Left half of the skin round a powered prosthetic shank. Its outer form is given by styling: 106 mm deep, up to 37 mm from the middle.

Datum: ankle axis and mid-plane; x to the heel, z up, in mm.
- Frame: flat flank at y 28, M3 threads at x 7, z 117 and x 7.5, z 48. Rubber plugs, 9.8 and 7.8 across and 1.5 thick, hide the screws.
- Hinge ring: 11.8 across on the axis, reaching y 32.
- Right half: a 0.4 gap at the mid-plane, sealed above z 74 by foam 1.5 wide and 2 thick, squeezed to 1.4.
- Cap: held at the rim, about z 152, without screws.
- Foot cover: 60.4 wide, swings about the axis inside the skin. The front lip must clear it with the toe fully up, 25° from upright and 1.4° more as the stops give.
- Battery: slides in from the front and needs guiding; 53.8 wide, z 41.55 to 113.45. Its front panel fills the opening in the skin, with a 0.5 gap to this half. Its sprung barb, at x -20, z 31 to 37, reaches y 32.4 and draws in by 2.2.
- Knocks, rain. 150 a year.

Double-curved skin with rails and a catch inside would need a costly mould with slides. At 150 a year it is printed from PA12 powder, tumbled and painted. The wall is 2 mm.

Two bosses reach in to the frame and carry the screws. Their wells are stepped, so the plugs sit flush. A 12.4 mm hole clears the hinge ring.

Shelves above and below the battery and two side rails guide it with 0.2 mm of play. Their front ends are ramped over 7 mm, so it finds its way in by feel. The catch stands at y 31: the barb overlaps it by 1.4 mm and clears it by 0.8 mm when drawn in.

At the rim an inward ledge, 2.5 mm high, traps the cap once both halves close. Along the seam a rebate 1 mm deep holds the foam behind a 0.8 mm lip of skin, which hides it.

The model, in CadQuery:

```python
"""Left shell. It lies at negative y; the brief counts y outward from the mid-plane."""

import math
import cadquery as cq

SWING = 25  # each way from upright
SOLE_TILT = 10.5
ANKLE_HEIGHT = 29  # the ankle axis, in the foot cover's own heights
STOP_TILT = SWING - SOLE_TILT  # the shank against the sole, toe fully up
OVERRUN = 1.4  # so many degrees more, as the ankle's rubber stops give
FRAME_Y = 28
SHELL_SCREWS = [(7, 117), (7.5, 48)]
WALL, SEAM, SEAM_Y = 2, 0.25, 0.2  # each shell ends so far from the middle
SHIN_ROWS = [(-16, -39.5, 51, 13, 2.5, 34), (12, -43, 51, 15, 2.6, 34), (43, -45.5, 51.5, 24, 3, 33), (73, -46.7, 54, 36, 3.3, 31),
             (107, -47.3, 58.3, 44, 3.5, 28), (136, -47.3, 58.3, 45, 3.5, 27), (166, -47, 57.5, 45, 3.5, 27)]
BACK_FULLNESS = 2.5
FLANK_Y, FLANK_RISE = 33.4, 0.04  # the flat flank round the pivot
CREASE_Z, SCOOP, SCOOP_AT, SCOOP_BLEND = 61.5, 4.4, 9, 7  # a crease at 45 degrees, above which the shell falls in
RIM_Z, RIM_SLOPE, RIM_CHAMFER, LEDGE = 151.8, -0.055, (1.6, 2.5), (4.2, 2.5)
LOWER_EDGE = [(-46, 16), (-42, 11.7), (-36.6, 7.2), (-30, 2.3), (-20, -4.9), (-9.5, -10.5), (-1.5, -12.7), (6, -11.6), (11, -7.3), (13.1, -1.5), (12.6, 6),
              (10.4, 15), (9.6, 27), (11.7, 39.3), (16.3, 51.7), (22.4, 63.5), (30, 77.5), (38.3, 91.3), (46.7, 104), (52, 110.7), (60, 118)]
PANEL_EDGE = [(-52, 137.3, 0), (-31.2, 131.3, 5), (-26.6, 98.6, 200), (-21.9, 71.3, 100), (-17, 47, 9), (-33.5, 29.2, 60), (-43.8, 17.7, 0), (-52, 17.7, 0)]
PLUG_D = (10, 8)
PLUG_THICK = 1.5
PLUG_WALL = 1.2
SILL, SILL_RIB = (-31, 26.5), ((-33, -4), 28.6, 19.5)  # they back the lip under the battery against knocks
SHELL_PLUG_Y, SHELL_SEAT_Y, WELL_D, PIVOT_HOLE = (34.7, 35.3), 29.6, 6.2, 12.4
STRIP, STRIP_FITTED, STRIP_LIP = (1.5, 2), 1.4, 0.8  # the foam in the seams: wide, thick; as squeezed; the lip of skin that hides it
STRIP_Z, SEAM_FLOOR = (74, 153), SEAM_Y - STRIP_FITTED  # the seams are sealed between these heights
COVER_Y = 30.2
COVER_NOSE = 18
COVER_FULLNESS = 2.4
COVER_ROWS = [(-2, -53.6), (5, -52.9), (17, -48.8), (28, -43.5), (39, -37.5), (50, -30.5)]  # height, front
CELL_R, CELL_PITCH, CELL_X, PACK_Z = 9.45, 18.4, -24.4, (43, 112)
CELLS = [(CELL_X + CELL_PITCH * k, y) for k in (0, 1) for y in (-16, 16)] + [(CELL_X + CELL_PITCH * k, 0) for k in (-0.5, 0.5)]
PACK_PLAY, BOX_WALL = 0.25, 1.2
BOX_Z = (PACK_Z[0] - PACK_PLAY - BOX_WALL, PACK_Z[1] + PACK_PLAY + BOX_WALL)
BOX_Y = CELLS[1][1] + CELL_R + PACK_PLAY + BOX_WALL
RAIL_PLAY = 0.2
RAIL_RAMP = (7, 2.5)
LOW_SHELF, TOP_SHELF, SHELF_THICK, SIDE_RAILS = (-21, 1.5, 20), (-27, 2.7, 22), 1.6, (80, 104)  # from, to, inner edge
BARB_Z = (31, 37.2)
CATCH_X, CATCH_Y, CATCH_LEAD_IN = (-23.5, -20.25), 31, (2.2, 1.4)


def brick(x, y, z):
    """A box between the least and the greatest value on each axis."""
    return cq.Workplane("XY", origin=(min(x), min(y), min(z))).box(*(max(v) - min(v) for v in (x, y, z)), centered=False)


def flank(y):
    """The plane at that distance from the middle, facing outward; its x is that of a side view."""
    return cq.Workplane("XZ", origin=(0, -y, 0))


def along(rows, at):
    """The row at any height, on a smooth curve through the rows."""
    k, last = min(max(sum(r[0] <= at for r in rows) - 1, 0), len(rows) - 2), len(rows) - 1
    rate = lambda i, c: (rows[min(i + 1, last)][c] - rows[max(i - 1, 0)][c]) / (rows[min(i + 1, last)][0] - rows[max(i - 1, 0)][0])
    a, b = rows[k], rows[k + 1]
    h, t = b[0] - a[0], (at - a[0]) / (b[0] - a[0])
    return [(1 + 2 * t) * (1 - t) ** 2 * a[c] + t * (1 - t) ** 2 * h * rate(k, c) + t * t * (3 - 2 * t) * b[c] + t * t * (t - 1) * h * rate(k + 1, c) for c in range(1, len(a))]


def spaced(points, count):
    """So many even steps along a line of points."""
    run = [0]
    for a, b in zip(points, points[1:]):
        run.append(run[-1] + math.dist(a, b))
    spots = [(min(sum(r <= s for r in run), len(run) - 1) - 1, s) for s in (run[-1] * k / count for k in range(count + 1))]
    return [tuple(p + (q - p) * (s - run[i]) / (run[i + 1] - run[i]) for p, q in zip(points[i], points[i + 1])) for i, s in spots]


def quarter(fullness):
    """A quarter of a rounded end: how far in from the tip, and how far out from the middle, both from 0 to 1."""
    return [(1 - abs(math.cos(t)) ** (2 / fullness), math.sin(t) ** (2 / fullness)) for t in (math.pi * k / 400 for k in range(201))]


def shin_section(z, inset, slope=0.0, smooth=False):
    """The shank's outline at a height, so far inside the skin. smooth: without the stock that the flat flank cuts off."""
    front, rear, nose, fullness, tail = along(SHIN_ROWS, z)
    front, rear, nose, tail = front + inset, rear - inset, nose - inset, tail - inset
    step = lambda d: SCOOP / (1 + math.exp((SCOOP_AT - d) / SCOOP_BLEND))
    fall = lambda x: step((z - CREASE_Z - x) / math.sqrt(2)) - step(0)
    width = lambda x: FLANK_Y + FLANK_RISE * z - inset - ((fall(x) + math.hypot(fall(x), 0.3)) / 2 if smooth else fall(x))
    shape = [(front + nose * i, o) for i, o in quarter(fullness)]
    shape += [(front + nose + (rear - tail - front - nose) * k / 40, 1) for k in range(1, 40)]
    shape += [(rear - tail * i, o) for i, o in quarter(BACK_FULLNESS)[::-1]]
    half = spaced([(x, width(x) * o) for x, o in shape], 22)
    loop = half + [(x, -y) for x, y in half[-2:0:-1]]
    points = [cq.Vector(x, y, z + slope * x) for x, y in loop[9:] + loop[:9]]
    return cq.Wire.assembleEdges([cq.Edge.makeSpline(points, periodic=True, parameters=list(range(len(points) + 1)))])


def shin(inset=0.0, smooth=False):
    """The shank as one solid, so far inside its skin."""
    low, high, count = SHIN_ROWS[0][0] - inset, SHIN_ROWS[-1][0] + inset, 16
    body = cq.Workplane(obj=cq.Solid.makeLoft([shin_section(low + (high - low) * k / count, inset, smooth=smooth) for k in range(count + 1)]))
    if smooth:
        return body
    wedge = [(-y, z) for y, z in ((FLANK_Y - inset - 30 * FLANK_RISE, -30), (FLANK_Y - inset + 130 * FLANK_RISE, 130), (60, 130), (60, -30))]
    return body.cut(cq.Workplane("YZ", origin=(-70, 0, 0)).polyline(wedge).close().extrude(140))


def rim_band(*levels):
    """A solid along the sloping rim, through levels (height above the rim, inset)."""
    sections = [shin_section(RIM_Z, inset, RIM_SLOPE).moved(cq.Location(cq.Vector(0, 0, up))) for up, inset in levels]
    return cq.Workplane(obj=cq.Solid.makeLoft(sections, True))


def above_rim(up):
    corners = [(-70, RIM_Z + up - 70 * RIM_SLOPE), (70, RIM_Z + up + 70 * RIM_SLOPE), (70, 190), (-70, 190)]
    return flank(-50).polyline(corners).close().extrude(100)


def panel(grow):
    """The battery panel's outline, grown and drawn through from side to side."""
    face = cq.Face.makeFromWires(cq.Wire.makePolygon([cq.Vector(x, -50, z) for x, z, _ in PANEL_EDGE], close=True))
    for x, z, radius in PANEL_EDGE:
        if radius:
            corner = min(face.Vertices(), key=lambda v: math.dist(v.toTuple(), (x, -50, z)))
            face = face.fillet2D(radius, [corner])
    outline = face.outerWire().offset2D(grow, "intersection")[0]
    return cq.Workplane(obj=cq.Solid.extrudeLinear(outline, [], cq.Vector(0, 100, 0)))


def nose(inset=0.0):
    """The foot cover as one solid, so far inside its skin."""
    length, half = COVER_NOSE - inset, COVER_Y - inset
    bow = spaced([(length * i, half * o) for i, o in quarter(COVER_FULLNESS)], 8)
    bow = [(x, -y) for x, y in bow[:0:-1]] + bow
    sections = []
    for z in (COVER_ROWS[0][0] - inset + (COVER_ROWS[-1][0] - COVER_ROWS[0][0] + 2 * inset) * k / 6 for k in range(7)):
        points = [cq.Vector(along(COVER_ROWS, z)[0] + inset * 1.1 + x, y, z) for x, y in bow]
        chain = [points[-1], cq.Vector(40 + inset, half, z), cq.Vector(40 + inset, -half, z), points[0]]
        curve = cq.Edge.makeSpline(points, tangents=[cq.Vector(-1, 0, 0), cq.Vector(1, 0, 0)], scale=False)
        sections.append(cq.Wire.assembleEdges([curve, *(cq.Edge.makeLine(a, b) for a, b in zip(chain, chain[1:]))]))
    return cq.Workplane(obj=cq.Solid.makeLoft(sections))


def strip_bed():
    """The layer of the skin in which the foam strips lie."""
    return shin(STRIP_LIP, True).cut(shin(STRIP_LIP + STRIP[0], True))


(run, drop), low, high = RAIL_RAMP, BOX_Z[0] - RAIL_PLAY, BOX_Z[1] + RAIL_PLAY

ribs = brick(SILL_RIB[0], (-45, -SILL_RIB[1]), (SILL_RIB[2], SILL[1]))
for point, plug, y in zip(SHELL_SCREWS, PLUG_D, SHELL_PLUG_Y):
    ribs = ribs.union(flank(FRAME_Y).moveTo(*point).circle(plug / 2 + PLUG_WALL).extrude(y - 1.2 - FRAME_Y))

# shelves and rails with ramps guide the battery, and a catch holds its barb
for (start, end, inner), level, out in ((LOW_SHELF, low, -1), (TOP_SHELF, high, 1)):
    ramp = [(end, 0), (start + run, 0), (start, drop), (start, drop + 1.2), (start + run, drop + 1.2), (start + 2 * run, SHELF_THICK), (end, SHELF_THICK)]
    ribs = ribs.union(flank(inner).polyline([(x, level + out * z) for x, z in ramp]).close().extrude(45 - inner))
rail = [(LOW_SHELF[0], -45), (LOW_SHELF[1], -45), (LOW_SHELF[1], -BOX_Y - RAIL_PLAY), (LOW_SHELF[0] + run, -BOX_Y - RAIL_PLAY), (LOW_SHELF[0], -BOX_Y - RAIL_PLAY - drop)]
for z in SIDE_RAILS:
    ribs = ribs.union(cq.Workplane("XY", origin=(0, 0, z)).polyline(rail).close().extrude(SHELF_THICK))
catch = [(CATCH_X[0], -45), (CATCH_X[1], -45), (CATCH_X[1], -CATCH_Y), (CATCH_X[0] + CATCH_LEAD_IN[0], -CATCH_Y), (CATCH_X[0], -CATCH_Y - CATCH_LEAD_IN[1])]
ribs = ribs.union(cq.Workplane("XY", origin=(0, 0, BARB_Z[0] - 1)).polyline(catch).close().extrude(BARB_Z[1] - BARB_Z[0] + 1))
ribs = ribs.intersect(shin(WALL / 2, True))

cavity = shin(WALL).cut(above_rim(-LEDGE[1])).cut(brick((-60, SILL[0]), (-50, 50), (-30, SILL[1])))
rim_chamfer = above_rim(-2 * RIM_CHAMFER[1]).cut(rim_band((-3 * RIM_CHAMFER[1], -2 * RIM_CHAMFER[0]), (0, RIM_CHAMFER[0])))
below = (
    flank(-50)
    .moveTo(*LOWER_EDGE[0])
    .spline(LOWER_EDGE[1:], includeCurrent=True)
    .lineTo(70, 118)
    .lineTo(70, -30)
    .lineTo(-60, -30)
    .lineTo(-60, 16)
    .close()
    .extrude(100)
)
foot_cover = nose(-0.7).translate((-0.2, 0, -ANKLE_HEIGHT)).rotate((0, 0, 0), (0, 1, 0), STOP_TILT + OVERRUN)

shell = (
    shin()
    .intersect(brick((-60, 70), (-50, -SEAM_Y), (-20, 170)))
    .cut(cavity)
    .cut(rim_chamfer)
    .cut(rim_band((-2 * LEDGE[1], LEDGE[0]), (1, LEDGE[0])))  # the ledge that traps the cap
    .cut(below)
    .cut(panel(SEAM))
    .cut(foot_cover)  # the lip clears the foot cover, toe fully up
    .union(ribs)
)
for point, plug, y in zip(SHELL_SCREWS, PLUG_D, SHELL_PLUG_Y):
    shell = (
        shell.cut(flank(y).moveTo(*point).circle(1.7).extrude(-10))
        .cut(flank(SHELL_SEAT_Y).moveTo(*point).circle(WELL_D / 2).extrude(y - SHELL_SEAT_Y))
        .cut(flank(y - PLUG_THICK).moveTo(*point).circle(plug / 2).extrude(2 * PLUG_THICK))
    )
shell = shell.cut(flank(FLANK_Y - 5).circle(PIVOT_HOLE / 2).extrude(10))
shell = shell.cut(strip_bed().intersect(brick((-60, 70), (SEAM_FLOOR, 0), STRIP_Z)))

result = shell
```
